- Right half of a ball launcher's head; carries the wheel motor.
- Datum: outlet axis in the seam plane, from where the head's tilt axis crosses it; points are (forward, up).
- Left half: 2.9 mm screw bosses at (85.6, 63.6), (30, 44), (85.6, -27.6), (33.5, -30); the second and third have pins, 5.9 thick, 1.4 long.
- The head turns by hand on a 48 mm barrel, 18 to 44 forward, with a 55.6 mm ring at 22.6. A rubber pad, 12 x 8 x 3, rubs on it at 33.5.
- Motor: axis (62, 43), face 12 from the seam, can 27.7, boss 10, two M2.5 screws 16 apart fore and aft; gives off 8 W.
- Wheel: 48 x 12, centred on the seam.
- Rubber block under it, 26 wide across the seam, with end tabs 23.4 x 4.6 that reach 20 from the seam, underside at -27. A rubber tube, 7.6 thick and 26 long, lies across the seam under the block, its axis at (62, -30.7).
- Side cover: 2.9 mm screws at (77, 27.5), (47, 27.5).
- Outlet: 44 mm, 95 forward.
- 3,000 a year.

Splitting the head along the outlet lets two plain mouldings close round barrel, wheel and block. ABS with 2.5 mm walls takes the knocks of hand turning.

The motor goes in from outside, into a well of 28.2 mm whose 2.5 mm floor is its mounting face. Its screws come from the seam side. Two openings, 10.8 x 6.8 mm at the floor, above and below the axis reach past the can's edge, so the wheel can move air round it.

Wheel and block must line up across the seam. The left half's pins locate it: one enters a round 6 mm socket, the other a slot with 0.4 mm of float each way, so moulding scatter can't force the halves apart. The four screw holes are 3.6 mm and locate nothing. Their heads sit in wells 4.5 mm from the seam, which leaves a 13 mm screw 8.5 mm of thread.

Ribs form the pockets for the block's tab and the pad, which is squeezed by 0.3 mm. Two more stand either side of the rubber tube under the block, just clear of it, and keep it from rolling away.

CAD program (CadQuery, mm):

```python
"""Right shell. The origin is the brief's datum; x runs from the seam into this half, y rearward (forward is -y) and z up."""

import math
import cadquery as cq

WALL = 2.5
DRAFT = 0.6
CLEAR = {2.2: 2.5, 2.5: 2.8, 2.9: 3.3, 3: 3.3, 3.5: 3.9, 4: 4.4}
WIDE_CLEAR, PIN_FLOAT = 3.6, 0.4  # between two mouldings: the hole for a 2.9 screw (ISO 273, coarse), and the float of the second locating pin in its slot
MOTOR_D = 27.7
MOTOR_BOSS = 10
MOTOR_HOLES = 8
BORE_R = 21.7
BARREL_R = 24
HEAD_Y = (-95, -18)
HEAD_SIDE = [(-95, -37), (-27, -37), (-18, -30), (-18, 45), (-45, 73), (-95, 73)]
HEAD_FRONT, HEAD_FLARE = [(-5, -55), (21, -55), (34, 0), (20.5, 90), (-5, 90)], 5
OUTLET_R, RING_R = 22, 31
DUST_SLOT = (2.6, 20)  # half width and length of the slot under the block
SHELL_SCREWS = [(-85.6, 63.6), (-30, 44), (-85.6, -27.6), (-33.5, -30)]
SHELL_PILOTS = SHELL_SCREWS[1:3]  # two of the left shell's bosses reach into those of the right: the first into a round socket, the second into a slot
SHELL_PILOT_D, SHELL_PILOT_L, SHELL_SEAT = 5.9, 1.5, 4.5
COVER_SCREWS = [(-77, 27.5), (-47, 27.5)]
WHEEL_AT = (-62, 43)
MOTOR_X = 12
BLOCK_X = 13
BLOCK_Z = (-27, -17)
TAB_L = 23.4
TAB_T = 4.6
BRAKE_X = 23.58
BRAKE = (12, 8, 3)

SIDES = (-1, 1)


def slope(length, draft=DRAFT):
    """How far a drafted wall leans over the length."""
    return length * math.tan(math.radians(draft))


def outline(corners, grow=0):
    """The corners of a counterclockwise outline, offset outward by grow."""
    points = [cq.Vector(*c) for c in corners]
    moved = []
    for before, point, after in zip(points[-1:] + points[:-1], points, points[1:] + points[:1]):
        come, go = (point - before).normalized(), (after - point).normalized()
        moved.append(point + cq.Vector(come.y + go.y, -come.x - go.x) * (grow / (1 + come.dot(go))))
    return moved


def block(y0, y1, z0, z1, a, b, draft=DRAFT, grow=0):
    """A rectangular feature from x = a to b; it narrows toward b by the draft."""
    width, height = abs(y1 - y0) + 2 * grow, abs(z1 - z0) + 2 * grow
    inset = 2 * slope(abs(b - a), draft)
    return (
        cq.Workplane("YZ", origin=(a, (y0 + y1) / 2, (z0 + z1) / 2))
        .rect(width, height)
        .workplane(offset=b - a)
        .rect(width - inset, height - inset)
        .loft(ruled=True)
    )


def peg(d, centre, a, b, draft=DRAFT):
    """A round feature of diameter d at x = a; it widens toward b by the draft."""
    cone = cq.Solid.makeCone(d / 2, d / 2 + slope(b - a, draft), b - a, cq.Vector(a, *centre), cq.Vector(1, 0, 0))
    return cq.Workplane(obj=cone)


def holes(d, centres, a, b):
    """Straight round holes from x = a to b."""
    return cq.Workplane("YZ", origin=(a, 0, 0)).pushPoints(centres).circle(d / 2).extrude(b - a)


def head_form(grow=0):
    """The head with all its edges rounded but those of its open side."""
    flared = [(u + HEAD_FLARE * (u > 0), v) for u, v in HEAD_FRONT]
    front = (
        cq.Workplane("XZ", origin=(0, HEAD_Y[0] - 1, 0))
        .polyline(outline(HEAD_FRONT, grow)).close()
        .workplane(offset=HEAD_Y[0] - HEAD_Y[1] - 2)
        .polyline(outline(flared, grow)).close()
        .loft(ruled=True)
    )
    side = (
        cq.Workplane("YZ")
        .polyline(outline(HEAD_SIDE, grow)).close()
        .workplane(offset=60)
        .polyline(outline(HEAD_SIDE, grow - slope(60))).close()
        .loft(ruled=True)
    )
    return front.intersect(side).edges("not <X").fillet(4.5 + grow)


def head_shell(web):
    """What both shells share, drawn as the right one."""
    front, wheel_y = HEAD_Y[0], WHEEL_AT[0]
    barrel = cq.Workplane("XZ", origin=(0, -50, 0)).circle(BARREL_R + 0.15).extrude(-30)
    slot = (wheel_y - TAB_L / 2 - 0.2, wheel_y + TAB_L / 2 + 0.2, BLOCK_Z[0] - 0.1, BLOCK_Z[0] + TAB_T + 0.2)
    ribs = [block(y - 1.3, y + 1.3, -40, top, 40, 0).cut(barrel) for y, top in ((-25.7, 34), (-41.2, 17))]
    ribs += [block(front + 1, -45.5, -1.1, 1.1, 40, BORE_R), block(-41, -26, -1.1, 1.1, 40, BRAKE_X + BRAKE[2])]
    ribs += [block(-41, -26, s * (BRAKE[1] / 2), s * (BRAKE[1] / 2 + 2), 40, BARREL_R + 0.3) for s in SIDES]
    ribs += [block(*slot, BLOCK_X + 0.3, 40, -DRAFT, 1.7).cut(block(*slot, BLOCK_X, 40))]
    ribs += [block(wheel_y + s * 3.4, wheel_y + s * 5.6, -40, -31.5, 40, 0) for s in SIDES]
    ribs.append(block(SHELL_SCREWS[3][0] - web, SHELL_SCREWS[3][0] + web, -40, SHELL_SCREWS[3][1], 40, 0))
    room = head_form(-WALL)
    for rib in ribs:
        room = room.cut(rib)

    nose = (
        cq.Workplane("XY")
        .polyline([(0, front - 3), (OUTLET_R + 2, front - 3), (OUTLET_R + 2.2, front - 0.6), (RING_R, front - 0.4), (RING_R, front + 3), (0, front + 3)])
        .close()
        .revolve(360, (0, 0, 0), (0, 1, 0))
        .intersect(cq.Workplane("XY").box(40, 10, 80, centered=(False, True, True)).translate((0, -95, 0)))
    )
    outlet = cq.Workplane("XZ", origin=(0, front - 5, 0)).circle(OUTLET_R).extrude(-9.5)
    rear = cq.Workplane("XZ", origin=(0, HEAD_Y[1] - 4, 0)).circle(BARREL_R + 0.15).extrude(HEAD_Y[1] - 4)
    half, length = DUST_SLOT
    dust_slot = (
        cq.Workplane("XY", origin=(0, wheel_y, HEAD_SIDE[0][1] - 1))
        .rect(2 * half, length)
        .extrude(WALL + 1.2)
        .edges("|Z")
        .fillet(1)
    )
    return head_form().union(nose).cut(room).cut(outlet).cut(rear).cut(dust_slot)


def motor_vents():
    """Openings through which the wheel fans air round its motor."""
    y, z = WHEEL_AT
    depth = 45 - (MOTOR_X - WALL - 1)
    inset = slope(depth, 1)
    outer = cq.Sketch().rect(12, 8).vertices().fillet(1.5).reset()
    inner = cq.Sketch().rect(12 - 2 * inset, 8 - 2 * inset).vertices().fillet(1.5 - inset).reset()
    return [
        cq.Workplane("YZ", origin=(45, y, z + s * 14))
        .placeSketch(outer, inner.moved(cq.Location(cq.Vector(0, 0, -depth))))
        .loft(ruled=True)
        for s in SIDES
    ]


shell = head_shell(4.2)

bosses = [peg(MOTOR_D + 5, WHEEL_AT, MOTOR_X - WALL, 45)]
bosses += [peg(9.8, at, 0, 45) for at in SHELL_SCREWS]
bosses += [peg(6.4, at, 27, 45, 1) for at in COVER_SCREWS]
limit = head_form(-1)
for boss in bosses:
    shell = shell.union(boss.intersect(limit))

shell = shell.cut(peg(MOTOR_D + 0.5, WHEEL_AT, MOTOR_X, 45))
for at in SHELL_SCREWS:
    shell = shell.cut(peg(6.1, at, SHELL_SEAT, 45))

(y0, z0), (y1, z1) = SHELL_PILOTS
pilot_slot = (
    cq.Workplane("YZ", origin=(-1, y1, z1))
    .slot2D(SHELL_PILOT_D + 0.1 + 2 * PIN_FLOAT, SHELL_PILOT_D + 0.1, math.degrees(math.atan2(z0 - z1, y0 - y1)))
    .extrude(SHELL_PILOT_L + 1)
)
shell = shell.cut(holes(SHELL_PILOT_D + 0.1, SHELL_PILOTS[:1], -1, SHELL_PILOT_L)).cut(pilot_slot)

motor_screws = [(WHEEL_AT[0] + s * MOTOR_HOLES, WHEEL_AT[1]) for s in SIDES]
shell = shell.cut(holes(MOTOR_BOSS + 0.2, [WHEEL_AT], 5, 13)).cut(holes(CLEAR[2.5], motor_screws, 5, 13))
shell = shell.cut(holes(WIDE_CLEAR, SHELL_SCREWS, -1, SHELL_SEAT + 1)).cut(holes(CLEAR[2.9], COVER_SCREWS, 26, 45))
for vent in motor_vents():
    shell = shell.cut(vent)

result = shell
```
